A slot 18 mm high runs along the side of a linear axis, and a carriage arm travels in it. Design the strip that shuts the slot to a 2.5 mm probe. 800 a year.

Magnet bands 4 mm high line both edges of the slot, flush with the face. The end caps' inner faces are 1040 mm apart. At each end a sprung tooth, 4 wide and 0.4 thick, passes through the strip and pulls with 6 N; its cap side stands 4.3 mm from the cap. The strip may float 1 mm lengthwise.

A plastic slider on the arm lifts the strip 14.6 mm off the face. On each side the strip slopes down between corners 112 and 170 mm from the arm's middle. Curves of 75 mm radius round these corners, so it is fully up within 103 mm and flat again from 179 mm. This wave runs to and fro all day, and the strip must lie flat again behind it. The slider leaves 11.5 mm below the slot's centre line.

The strip has to be magnetic, springy and rustproof at once. Hard-rolled 301 is all three.

Thickness decides its life. At 0.15 mm a 75 mm curve strains the surface by 0.075 / 75 = 0.1%, or about 193 MPa, far below yield, so the wave is purely elastic and the strip springs flat. The 6 N pull adds only 2 MPa.

Life is a matter of fatigue, since each pass bends the strip both ways. The holes raise the bending stress at their edges about 1.8 times, to some 350 MPa. Full-hard 301 stands about 500 MPa reversed, but only with smooth edges, so the laser's burr must be polished off the holes.

It is 22 mm wide, which laps each magnet band by 2 mm and clears the slider by 0.5. Cut flat, it is about 1041 mm long: 1037.6 from end to end plus some 3 mm that the wave takes up. Each end stops 1.2 mm short of its cap, to leave room for the float.

Eyes of 1.2 x 4.5 mm take the teeth. The sixteen holes at 62 mm pitch are 2.4 mm, too small for the probe. Laser cutting makes the outline and all openings in one go.

CAD program (FreeCAD, mm):

```python
"""Strip seal, drawn in place with the arm's middle at x = -60.

x runs along the slot from the middle between the end caps, y out from the face, and z = 0 is the slot's centre line.
"""

import math

import FreeCAD as App
import Part
from FreeCAD import Vector

LENGTH = 1040  # between the end caps' inner faces
PARKED = 60
STRIP_W, STRIP_T = 22, 0.15
STRIP_LIFT, STRIP_KNEES, STRIP_R = 14.6, (112, 170), 75  # the wave: its height, its corners from the arm's middle, their radius
STRIP_HOLE, STRIP_PITCH, STRIP_HOLES = 2.4, 62, 16  # too small for the 2.5 probe of IP30
STRIP_END, STRIP_EYE = 1.2, (1.2, 4.5)  # each end stops short of the cap and may float by 1 on its hook
HOOK_T = 0.4
HOOK_OUT = 4.5
EYE_X = (LENGTH + HOOK_T - STRIP_EYE[0]) / 2 - HOOK_OUT


def grid(dx, dy, nx, ny, x=0, y=0):
    return [(x + (i - (nx - 1) / 2) * dx, y + (j - (ny - 1) / 2) * dy) for i in range(nx) for j in range(ny)]


def both_halves(points):
    return points + [(-p[0], *p[1:]) for p in reversed(points)]


def fillet_polyline(points, radius):
    """The edges of an open polyline with rounded corners, in order."""
    edges = []
    start = points[0]
    for before, corner, after in zip(points, points[1:], points[2:]):
        u = (before - corner).normalize()
        v = (after - corner).normalize()
        half = u.getAngle(v) / 2
        setback = radius / math.tan(half)
        middle = corner + (u + v).normalize() * (radius / math.sin(half) - radius)
        first, last = corner + u * setback, corner + v * setback
        edges.append(Part.LineSegment(start, first).toShape())
        edges.append(Part.Arc(first, middle, last).toShape())
        start = last
    edges.append(Part.LineSegment(start, points[-1]).toShape())
    return edges


def strip_path():
    """The strip's middle, from end to end."""
    t, (near, far) = STRIP_T / 2, STRIP_KNEES
    corners = both_halves([(STRIP_END - LENGTH / 2, t), (-far, t), (-near, STRIP_LIFT + t)])
    corners = [corners[0], *[(x - PARKED, y) for x, y in corners[1:-1]], corners[-1]]
    return fillet_polyline([Vector(x, y, 0) for x, y in corners], STRIP_R)


def normal_at(edge, u):
    return edge.tangentAt(u).cross(Vector(0, 0, 1))


def beside(edge, distance):
    """The edge moved sideways by a distance."""
    a, b = edge.FirstParameter, edge.LastParameter
    first, middle, last = [edge.valueAt(u) + normal_at(edge, u) * distance for u in (a, (a + b) / 2, b)]
    if isinstance(edge.Curve, Part.Line):
        return Part.LineSegment(first, last).toShape()
    return Part.Arc(first, middle, last).toShape()


def place_on(path, distance):
    """The point at a distance along the path, and the normal there."""
    for edge in path:
        if distance <= edge.Length:
            break
        distance -= edge.Length
    u = edge.getParameterByLength(distance)
    return edge.valueAt(u), normal_at(edge, u)


path = strip_path()
path_length = sum(edge.Length for edge in path)
spots = [path_length / 2 + x for x, _ in grid(STRIP_PITCH, 0, STRIP_HOLES, 1)]

lower = [beside(edge, STRIP_T / 2) for edge in path]
upper = [beside(edge, -STRIP_T / 2) for edge in reversed(path)]
left, right = [
    Part.makeLine(Vector(x, 0, 0), Vector(x, STRIP_T, 0))
    for x in (STRIP_END - LENGTH / 2, LENGTH / 2 - STRIP_END)
]
profile = Part.Face(Part.Wire([*lower, right, *upper, left]))
strip = profile.translated(Vector(0, 0, -STRIP_W / 2)).extrude(Vector(0, 0, STRIP_W))

holes = []
for spot in spots:
    point, normal = place_on(path, spot)
    holes.append(Part.makeCylinder(STRIP_HOLE / 2, 2, point - normal, normal))
eyes = [  # eyes for the hooks
    Part.makeBox(STRIP_EYE[0], 2, STRIP_EYE[1], Vector(x - STRIP_EYE[0] / 2, -1, -STRIP_EYE[1] / 2))
    for x in (-EYE_X, EYE_X)
]

result = strip.cut(holes + eyes)
Part.show(result)
```
